Between an underwater vehicle's hull and its tail, both dry inside, sits a wall that must join them, seal both joints at 3 MPa and hold that pressure if either side floods. With the hull's end face as datum, the hull is 124 mm outside and 119 H8 inside, clear for 20 mm ahead, with eight M2.5 radial screws 6 mm ahead; the tail's 124 mm shell starts 5 mm aft, with a 119 mm bore for 7 mm that narrows to 118 mm over the next 1.5 mm, eight countersunk M2.5 screws 8.5 mm aft of the datum, and two notches 1.5 mm deep in its front face for a blade. Both rings of screws are evenly spaced, with one screw straight above the axis. An electrical connector with a 7/16-20 UNF stem 12 mm long faces ahead from a seat 0.5 mm aft, 41 mm below the axis; the sea presses tail against hull with 33 kN, both joints must open with hand tools, and we build 100 a year.

The 33 kN goes through a solid collar, 5 mm long and 124 mm across. Its face on the hull keeps about 610 mm² after chamfer, notches and the hull's lead-in for the rings, so it bears 54 MPa and the screws stay unloaded.

I turn the piece from 6061-T6 and hard anodise it. An 8 mm floor closes it: as a plate freely supported at the collar, 61 mm from the axis, it sees 216 MPa at 3 MPa, its stiff rim not counted. The connector's hole adds to that, so a pressure test decides. Ahead of the floor the spigot is bored to 108 mm, which saves mass and gives the connector room.

Each joint has two O-rings of 1.8 mm cord, in grooves whose floors lie 1.45 mm below the mating bore, placed on the dry side of the screws. The spigot's threaded holes are blind with flat floors, which leaves 1.6 mm of wall. On the shell's side the rings run in the smaller 118 mm bore, so they pass the screw holes untouched. The spigot's rings don't: squeezed by 0.35 mm, they enter the hull's mouth and cross its eight screw holes. I therefore ask the hull's designer for two things before assembly, or the edges cut the rings: a 20-degree lead-in, 1.5 mm long, which opens the mouth to 120.1 mm for rings that stand 119.7 mm across, and smooth inner edges on those holes, rounded to a radius of 0.3 mm. The collar's 54 MPa allows for the lead-in. Two notches in the collar's front face take a blade to part the hull joint; the shell's own notches part the other.

The part in build123d (millimetres):

```python
"""Bulkhead. The origin is on the axis at the spigot's front face, 19.5 mm ahead of the brief's datum; z runs aft and x up."""

import collections
import math
from build123d import *

Bow = collections.namedtuple("Bow", "d z radius")
SLIP = 0.06
ANODISE = 0.03  # hard anodising takes this from a bore and adds it to a spigot; the sizes are those before the coat
COATED_SLIP = SLIP + 2 * ANODISE
EDGE, LEAD_IN = 0.3, 0.5
PITCH = {2.5: 0.45, 3: 0.5, 6: 1}
SEAL_WIDE = 2.5
SEAL_DEEP = 1.45
HULL_D, SPIGOT_D, SPIGOT_L, COLLAR_L = 124, 119, 19.5, 5  # the spigot enters a 119 H8 hull bore
CUP_D, CUP_DEPTH = 108, 20
FLOOR_T, LAND_L, LAND_STEP, LAND_BORE, LAND_GROOVES, BACK_D = 8, 17.5, 6.5, 110, (9, 12.8), 99
SPIGOT_GROOVES = (2.5, 7)
SPIGOT_SCREWS_AT, SHELL_SCREWS_AT, HULL_SCREWS = 13.5, 28, 8
SPIGOT_TAP, LAND_TAP = 3, 6.5
PRY_D, PRY_DEEP, PRY_CLOCKS = 8, 1.5, (150, 300)  # notches in the collar's front face, for a blade
CONNECTOR_R = 41
CONNECTOR_THREAD = 11.11
SHELL_AT = SPIGOT_L + COLLAR_L
BULKHEAD_L = SHELL_AT + LAND_L
SHELL_MOUTH = 119
SHELL_BORE = 118
TOP = (Align.CENTER, Align.CENTER, Align.MAX)


def broken(points):
    """A turned outline with its chamfers drawn."""
    out = []
    for k, (d, z, *size) in enumerate(points):
        if not size or isinstance(points[k], Bow):
            out.append(points[k])
            continue
        for other in (points[k - 1], points[(k + 1) % len(points)]):
            share = size[0] / math.hypot((other[0] - d) / 2, other[1] - z)
            out.append((d + (other[0] - d) * share, z + (other[1] - z) * share))
    return out


def section(points):
    """The half section of a turned piece."""
    corners, edges = broken(points), []
    for last, end in zip(corners, corners[1:] + corners[:1]):
        a, b = (Vector(d / 2, 0, z) for d, z, *_ in (last, end))
        if isinstance(end, Bow):
            rise = end.radius - math.sqrt(end.radius**2 - (b - a).length**2 / 4)
            edges.append(Edge.make_three_point_arc(a, (a + b) / 2 + Vector(0, 1, 0).cross(b - a).normalized() * rise, b))
        else:
            edges.append(Edge.make_line(a, b))
    return Face(Wire(edges))


def band(inner, outer, z, length):
    """The half section of a groove or a sleeve."""
    return section([(inner, z), (outer, z), (outer, z + length), (inner, z + length)])


def around(count, r, z=0, clock=0, facing=1):
    """Places on a bolt circle; each has its z out of the metal: aft if facing is 1, ahead if -1."""
    return [Rot(0, 0, clock + k * 360 / count) * Pos(r, 0, z) * Rot(0 if facing > 0 else 180, 0, 0) for k in range(count)]


def clocked(clocks, r, z=0, facing=1):
    """Like around, at uneven angles."""
    return [around(1, r, z, clock, facing)[0] for clock in clocks]


def radial(count, r, z, clock=0):
    """Places round the axis; each has its z outward and its x aft."""
    return [Rot(0, 0, clock + k * 360 / count) * Location(Plane((r, 0, z), x_dir=(0, 0, 1), z_dir=(1, 0, 0))) for k in range(count)]


def core_depth(d, depth):
    """How deep the tap drill goes for a blind thread."""
    return depth + 2 * PITCH[d]


def tapped(d, depth, point=0.3):
    """A blind thread, with its tap drill below it."""
    core, floor = d - PITCH[d], -core_depth(d, depth)
    return Solid.revolve(section([(0, 0.5), (d, 0.5), (d, -depth), (core, -depth), (core, floor), (0, floor - point * core)]), 360, Axis.Z)


def through(d, depth):
    return Solid.make_cylinder(d / 2, depth + 1, Plane.XY.offset(-depth - 0.5))


def cut(tool, places):
    """Takes a hole out of the piece in hand, at each place."""
    add([place * tool for place in places], mode=Mode.SUBTRACT)


BULKHEAD_OUT = [(SPIGOT_D - 1.1, 0), (SPIGOT_D - SLIP - ANODISE, 1.4), (SPIGOT_D - SLIP - ANODISE, SPIGOT_L), (HULL_D, SPIGOT_L, EDGE), (HULL_D, SHELL_AT, EDGE),
                (SHELL_MOUTH - COATED_SLIP, SHELL_AT), (SHELL_MOUTH - COATED_SLIP, SHELL_AT + LAND_STEP), (SHELL_BORE - COATED_SLIP, SHELL_AT + LAND_STEP + LEAD_IN),
                (SHELL_BORE - COATED_SLIP, BULKHEAD_L, 0.6)]
BULKHEAD_IN = [(LAND_BORE, BULKHEAD_L, EDGE), (LAND_BORE, SHELL_SCREWS_AT + 4), (BACK_D, SHELL_SCREWS_AT + 4, EDGE), (BACK_D, CUP_DEPTH + FLOOR_T), (0, CUP_DEPTH + FLOOR_T),
               (0, CUP_DEPTH), (CUP_D, CUP_DEPTH), (CUP_D, 0, LEAD_IN)]
SPIGOT_HOLES = radial(HULL_SCREWS, SPIGOT_D / 2, SPIGOT_SCREWS_AT)
LAND_HOLES = radial(HULL_SCREWS, SHELL_MOUTH / 2, SHELL_SCREWS_AT)
CONNECTOR_SEAT = around(1, CONNECTOR_R, CUP_DEPTH, 180, -1)
COLLAR_NOTCHES = clocked(PRY_CLOCKS, (SPIGOT_D + PRY_D) / 2 + 0.2, SPIGOT_L, -1)

with BuildPart() as bulkhead:
    revolve(section(BULKHEAD_OUT + BULKHEAD_IN), Axis.Z)
    for z in SPIGOT_GROOVES:
        revolve(band(SPIGOT_D - 2 * SEAL_DEEP, HULL_D, z, SEAL_WIDE), Axis.Z, mode=Mode.SUBTRACT)
    for z in LAND_GROOVES:
        revolve(band(SHELL_BORE - 2 * SEAL_DEEP, HULL_D, SHELL_AT + z, SEAL_WIDE), Axis.Z, mode=Mode.SUBTRACT)
    with Locations(*COLLAR_NOTCHES):
        Cylinder(PRY_D / 2, PRY_DEEP, align=TOP, mode=Mode.SUBTRACT)
    cut(tapped(2.5, SPIGOT_TAP, point=0), SPIGOT_HOLES)  # flat floors leave 1.6 of wall
    cut(tapped(2.5, LAND_TAP), LAND_HOLES)
    cut(through(CONNECTOR_THREAD, FLOOR_T), CONNECTOR_SEAT)

result = bulkhead.part
```
